- Idler with two steps in a toy's gearbox, free on a fixed 2.0 mm steel pin.
- Datum: thrust face of the centre plate, x outward along the pin. The case has a 4 mm thrust pad at x 6.75.
- Driven by an acetal pinion: 10 teeth, module 0.5, 20°, profile shift +0.3, axis 10.5 mm away, teeth from x 3.9 to 8.65.
- Drives an acetal wheel: 36 teeth, same module, shift -0.3, axis 11.5 mm away, x 0.15 to 3.6.
- The driving pinion's own large gear turns from x 7.55 outward.
- 800 rpm and about 5 mN m in use; up to 27 mN m when the toy is held.
- Greased once, for life. 200,000 a year.

The two centre distances settle the teeth: 2 x 10.5 / 0.5 - 10 = 32 on the large step, and 2 x 11.5 / 0.5 - 36 = 10 on the small one. The shifts mirror the mates', -0.3 and +0.3, so the centres stay standard and the 10-tooth step gets a stronger root.

Both mates are acetal, so this gear is nylon: unlike plastics wear less on each other. It is moulded in one piece, with both sets of teeth in the same half of the tool so that they run true to each other.

The small step runs from x 0.15 to 4.2 and covers the driven wheel's full width. When held it carries 27 / 2.5 = 11 N on its teeth. The large step is 2.4 wide and ends at x 6.6, which leaves 0.15 mm of play at either end. The bore is 2.2 for a free fit. The outer face is flat, to run against the pad.

The part in build123d (millimetres):

```python
"""Middle gear. The brief's x is z here, counted from the middle of the centre plate, whose thrust face is at z 2.6."""

import math
from build123d import *

LEFT, RIGHT = 1, -1
SIDES = (LEFT, RIGHT)
RUN = 0.2  # play of moulded running fits


def step(point, distance, angle):
    return point[0] + distance * math.cos(math.radians(angle)), point[1] + distance * math.sin(math.radians(angle))


MODULE, PRESSURE_ANGLE, SHIFT, BACKLASH = 0.5, 20, 0.3, 0.06
Z_MOTOR = 8
Z_PINION = 10
Z_MIDDLE = 32
SHAFT_D = 2
HUB_X = 2.75
MIDDLE_X = (6.8, 9.2)


def pin(at, d, z0, z1, draft=0.0):
    """A round post or core pin, d across at z0, narrowing toward z1."""
    plane, h = Plane((*at, z0), x_dir=(1, 0, 0), z_dir=(0, 0, math.copysign(1, z1 - z0))), abs(z1 - z0)
    return Solid.make_cone(d / 2, d / 2 - h * math.tan(math.radians(draft)), h, plane) if draft else Solid.make_cylinder(d / 2, h, plane)


def lead_in(at, d, z, way, size=0.3):
    """The chamfer at the mouth z of a hole that runs along way."""
    return Solid.make_cone(d / 2 + size, d / 2 - 0.1, size + 0.1, Plane((*at, z), x_dir=(1, 0, 0), z_dir=(0, 0, way)))


def gear_outline(teeth, shift=0.0):
    """Involute teeth, the first on +x; small pinions are topped to keep a land."""
    alpha, pitch = math.radians(PRESSURE_ANGLE), MODULE * teeth / 2
    base, root, tip = pitch * math.cos(alpha), pitch + MODULE * (shift - 1.25), pitch + MODULE * (shift + {Z_MOTOR: 0.85, Z_PINION: 0.95}.get(teeth, 1))
    involute = lambda a: math.tan(a) - a
    thick = MODULE * (math.pi / 2 + 2 * shift * math.tan(alpha)) - BACKLASH
    half = lambda r: math.degrees(thick / (2 * pitch) + involute(alpha) - involute(math.acos(min(base / r, 1))))
    low = max(base, root)
    radii, edges = [low, (2 * low + tip) / 3, tip], []
    for k in range(teeth):
        on = lambda r, s, more=0: (*step((0, 0), r, (k + more) * 360 / teeth + s * half(r)), 0)
        edges += [Edge.make_three_point_arc(*[on(r, s) for r in radii]) for s in SIDES]
        edges += [Edge.make_line(on(tip, -1), on(tip, 1)), Edge.make_line(on(root, 1), on(root, -1, 1))]
        edges += [Edge.make_line(on(root, s), on(low, s)) for s in SIDES if low > root]
    return Face(Wire(edges))


def bore(d, z0, z1):
    return [pin((0, 0), d, z0, z1), lead_in((0, 0), d, z0, 1, 0.15)]


with BuildPart() as gear:
    extrude(Pos(0, 0, MIDDLE_X[0]) * gear_outline(Z_MIDDLE, -SHIFT), MIDDLE_X[1] - MIDDLE_X[0], dir=(0, 0, 1))
    extrude(Pos(0, 0, HUB_X) * gear_outline(Z_PINION, SHIFT), MIDDLE_X[0] - HUB_X, dir=(0, 0, 1))
    add(bore(SHAFT_D + RUN, HUB_X, MIDDLE_X[1]), mode=Mode.SUBTRACT)

result = gear.part
```
